To balance a drone with different cameras, its gimbal slides fore and aft on a sheet tray and is then fixed. Two of these parts fix it, one on each side.

Measure from the gimbal's centre line, at the tray's top face. The gimbal's carrier is a flat plate, 2 mm thick, that lies on the tray. Where your part sits, its edge is 62 mm out. A lengthwise slot in the tray, 4.5 mm wide, has its middle 66 mm out, and takes an M4 screw with a lock nut below.

The gimbal's 3 kg rests on the tray, so the part only has to stop the plate from lifting and creeping. It must not twist as the screw is tightened, and must not mark the plate's edge. Make 400 a year.

A toe clamp suits this: one end on the plate, the other on the tray, and the screw between them. I mill it from 6061-T6 bar, with the rebate facing up.

The block is 26 mm wide, 34 mm long and 6 mm high, and reaches from 55 to 81 mm out. A rebate 2 mm deep runs from its inner end to 71 mm. It is as deep as the plate is thick, so the clamp sits level. The toe laps the plate by 7 mm, and a 10 mm wide heel stands on the tray. Since the rebate goes on to 71 mm, no face touches the plate's edge.

The 4.5 mm hole lies at 66 mm, over the slot. The 34 mm length keeps the clamp from turning with the screw. Over the plate 4 mm of metal remains.

One weak point: a plate thicker than the rebate would lift the toe, and the clamp would then bear on the plate's upper edge and mark it. So the depth must be kept between the sheet's real thickness and 0.2 mm more. A plate thinner than the rebate is still held, because the screw pulls 5 mm inside the heel: the toe's end, 16 mm from the heel, tips down on the plate with 5/16 of the screw's force. At 0.2 mm the clamp leans by 0.7°.

CAD program (CadQuery, mm):

```python
"""Mount clamp."""

import cadquery as cq

CLEAR = {2.5: 2.9, 3: 3.4, 4: 4.5, 5: 5.5}
PLATE_T = 2
RAIL_SLOT = (66, 4.5, -190, 44)  # x, width, from, to
MOUNT_CLAMP = (55, 81, 34, 6)  # from, to, long, high
CLAMP_HEEL = RAIL_SLOT[0] + 5

start, end, length, height = MOUNT_CLAMP

heel_relief = (
    cq.Workplane("XY")
    .center((start + CLAMP_HEEL) / 2, 0)
    .rect(CLAMP_HEEL - start, 2 * length)
    .extrude(PLATE_T)
)

clamp = (
    cq.Workplane("XY", origin=((start + end) / 2, 0, 0))
    .box(end - start, length, height, centered=(True, True, False))
    .edges("|Z")
    .fillet(2)
    .cut(heel_relief)
    .faces(">Z")
    .workplane(origin=(RAIL_SLOT[0], 0, height))
    .hole(CLEAR[4])
)

result = clamp
```
